This piece joins a wall lamp to a 4 in outlet box and takes the lamp's whole load, 6.8 N·m tipping its top off the wall. The box's two 8-32 screws sit opposite each other on an 88.9 mm circle; the box may be turned to any angle and lie 6 mm behind the plaster, in a cut-out about 102 mm across. Measured from the piece's centre, a strap that carries the lamp is held by M4 screws at x = ±22 mm and can itself turn 8 degrees either way. An M4 earth screw with a nut sits at (0, 26), and a terminal block has two M3 screws with nuts at (±5, -27.5). The supply passes the centre in a snap bushing made for a 22.2 mm hole. A cover 125 mm across inside goes over it all, in a dry room; 5,000 a year.

The box can be deep and at any angle, so the plate must rest on the wall and accept its screws anywhere. A 120 mm disc overlaps the cut-out by 9 mm all round and still fits inside the cover.

Eight arc slots, 4.8 mm wide, lie on the screw circle. Each gives 15 degrees either side of its middle, which leaves gaps of 15 degrees; the strap's 8 degrees either way closes them. Webs of 6.8 mm remain between the slots. With the screws upright, the plate tips about its lower edge, and the upper screw takes 6.8 N·m / 104 mm = 65 N.

It is galvanised steel DX51D, 2 mm thick, pierced and blanked in one stroke. The strap's two holes are tapped M4, as nuts behind the plate would be out of reach once it is on the wall; 2 mm gives nearly three threads. The earth and block holes are plain, since those nuts go on at the bench.

The part in OpenSCAD (millimetres):

```openscad
// Crossbar. Wider than the hole for the box, so that it lies on the wall however deep the box is set.

$fn = 96;

M4 = [4, 0.7];
M3_CLEAR = 3.4;
M4_CLEAR = 4.3;
STUD_HOLE = 4.8;
BOX_PITCH = 88.9;  // screws of a 4 in NEMA OS 1 outlet box
BOX_SLOTS = 8;
BOX_ARC = 30;
SHEET_T = 2;
CROSSBAR_D = 120;
SUPPLY_HOLE = 22.2;
BAR_PITCH = 44;
BAR_SCREWS = [for (side = [1, -1]) [side * BAR_PITCH / 2, 0]];
POLE_PITCH = 10;
EARTH_AT = [0, 26];
BLOCK_Y = -27.5;
BLOCK_SCREWS = [for (side = [1, -1]) [side * POLE_PITCH / 2, BLOCK_Y]];

// Points of an arc from angle a to angle b, without the last one.
function arc(radius, a, b, centre = [0, 0], steps = 48) = [
    for (i = [0 : steps - 1])
        let (t = a + (b - a) * i / steps)
            centre + radius * [cos(t), sin(t)]
];

module slot() {
    r = BOX_PITCH / 2;
    w = STUD_HOLE / 2;
    h = BOX_ARC / 2;

    polygon(concat(
        arc(r + w, -h, h),
        arc(w, h, h + 180, r * [cos(h), sin(h)]),
        arc(r - w, h, -h),
        arc(w, 180 - h, 360 - h, r * [cos(h), -sin(h)])
    ));
}

module holes(d, places) {
    for (p = places)
        translate(p)
            circle(d = d);
}

module crossbar() {
    linear_extrude(height = SHEET_T)
        difference() {
            circle(d = CROSSBAR_D, $fn = 360);

            for (i = [0 : BOX_SLOTS - 1])
                rotate(i * 360 / BOX_SLOTS)
                    slot();

            circle(d = SUPPLY_HOLE, $fn = 192);
            holes(M4[0], BAR_SCREWS);
            holes(M4_CLEAR, [EARTH_AT]);
            holes(M3_CLEAR, BLOCK_SCREWS);
        }
}

crossbar();
```
